Two of these carry the large lid of a household floor robot, one near each side. Children will force the lid, so it must come off at a few newtons without damage and snap back on.

Sizes are from the hinge axis, at the block's middle plane:
- The floor that it stands on is 7.2 mm below the axis and 1.5 mm thick. It has a clearance hole for a 2.2 × 6.5 screw from below, 20 mm behind the axis, and a 1.95 mm hole 28 mm behind it.
- A rib of the lid stands 3 mm to one side: the right side for one block, the left for the other. It has a conical socket, 3 mm wide at its mouth, with walls at 40° to the axis.
- The lid's front edge is 6 mm ahead of the axis, and its underside 1.8 mm above. It must stop at 100° open.
- Free room on the side away from the rib: 8 mm.

Yearly need: 400,000.

One shape should serve both sides, so the block is symmetrical: an upright leaf 2.2 mm thick with a conical pivot on each face, of which one is used. The cone stands 1.1 mm high and enters the lid's socket by 0.9 mm. A forced lid therefore wedges the leaf aside by about 1 mm and comes free.

The leaf bends over the 17.6 mm between pivot and screw boss. Its strain is 3 × 2.2 × 1 / (2 × 17.6²), about 1%, which acetal takes repeatedly; it also makes a smooth pivot.

The leaf's front edge slopes so that the lid's front edge lands on it at 100°. Behind, a boss with a 1.74 mm pilot takes the screw, and a 1.8 mm peg keeps the block from turning about it. The part is moulded with the parting line through the pivots, so it needs no slides.

The model, in CadQuery:

```python
"""Hinge block. A leaf with a conical pivot. Pushed 9 degrees past its stop with 2 to 4 N, the lid wedges both leaves 1 mm aside and comes off unharmed; it snaps back on."""

import math
import cadquery as cq

HEIGHT = 65
WALL = 1.5
THIN = 1.3
DRAFT = 0.6
DECK_R = 116.3
CROWN = 1.6
CROWN_R = DECK_R**2 / (2 * CROWN)
LID_FRONT = -33
RECESS_Z = 53.4
HINGE_X, HINGE_Y, HINGE_Z, LID_OPEN = 88, -27, 60.6, 100
HINGE_LEAF = 2.2
HINGE_REACH = 2.8
PIVOT_R, PIVOT_L, PIVOT_ANGLE = 1.5, 1.1, 40
HINGE_SCREW, HINGE_PEG, PEG = 20, 28, 1.8  # behind the axis
SMALL = (2.2, 6.5)


def sin(a):
    return math.sin(math.radians(a))


def cos(a):
    return math.cos(math.radians(a))


def lean(height, angle=DRAFT):
    return height * math.tan(math.radians(angle))


def deck_z(r):
    """Height of the crowned deck at radius r."""
    return HEIGHT - CROWN_R + math.sqrt(CROWN_R**2 - r**2)


def taper(y, d, z0, z1, angle=DRAFT):
    """A round boss of diameter d at z0, which narrows down to z1."""
    height = z0 - z1
    return cq.Solid.makeCone(d / 2, d / 2 - lean(height, angle), height, cq.Vector(0, y, z0), cq.Vector(0, 0, -1))


def bore(y, d, z0, z1, angle=0, lead=0.3):
    """A hole from the mouth z0 up to z1, with a lead-in."""
    side = [(0, z0), (d / 2 + lead, z0), (d / 2, z0 + lead), (d / 2 - lean(z1 - z0 - lead, angle), z1), (0, z1)]
    return cq.Workplane("XZ", origin=(0, y, 0)).polyline(side).close().revolve(360, (0, 0), (0, 1))


def boss_d(screw):
    return 2 * screw[0] + 0.3


low, nose, tail = RECESS_Z - HINGE_Z, PIVOT_R - lean(PIVOT_L, PIVOT_ANGLE), HINGE_PEG + PEG
ahead, above = LID_FRONT - HINGE_Y, deck_z(math.hypot(HINGE_X + HINGE_LEAF / 2, LID_FRONT)) - WALL - HINGE_Z
stop = (ahead * cos(LID_OPEN) - above * sin(LID_OPEN), ahead * sin(LID_OPEN) + above * cos(LID_OPEN))  # where the open lid's edge lands
half = [(HINGE_REACH + PIVOT_L, 0), (HINGE_REACH + PIVOT_L, nose), (HINGE_REACH, PIVOT_R)]

leaf = (
    cq.Workplane("YZ")
    .polyline([(0.2 - PIVOT_R, 0), stop, (stop[0] + 0.1, low), (tail, low), (tail + 0.1, 0)])
    .close()
    .extrude(HINGE_LEAF / 2, both=True)
)
pivot = (
    cq.Workplane("XY")
    .polyline(half + [(-x, r) for x, r in half[::-1]])
    .close()
    .revolve(360, (0, 0), (1, 0))
)

result = (
    leaf.union(pivot)
    .union(taper(HINGE_SCREW, boss_d(SMALL) + 2 * lean(-low), 0, low))
    .cut(bore(HINGE_SCREW, round(0.79 * SMALL[0], 2), low, -1, 0.5))
    .union(taper(HINGE_PEG, PEG, low, low - THIN, 2))
)
```
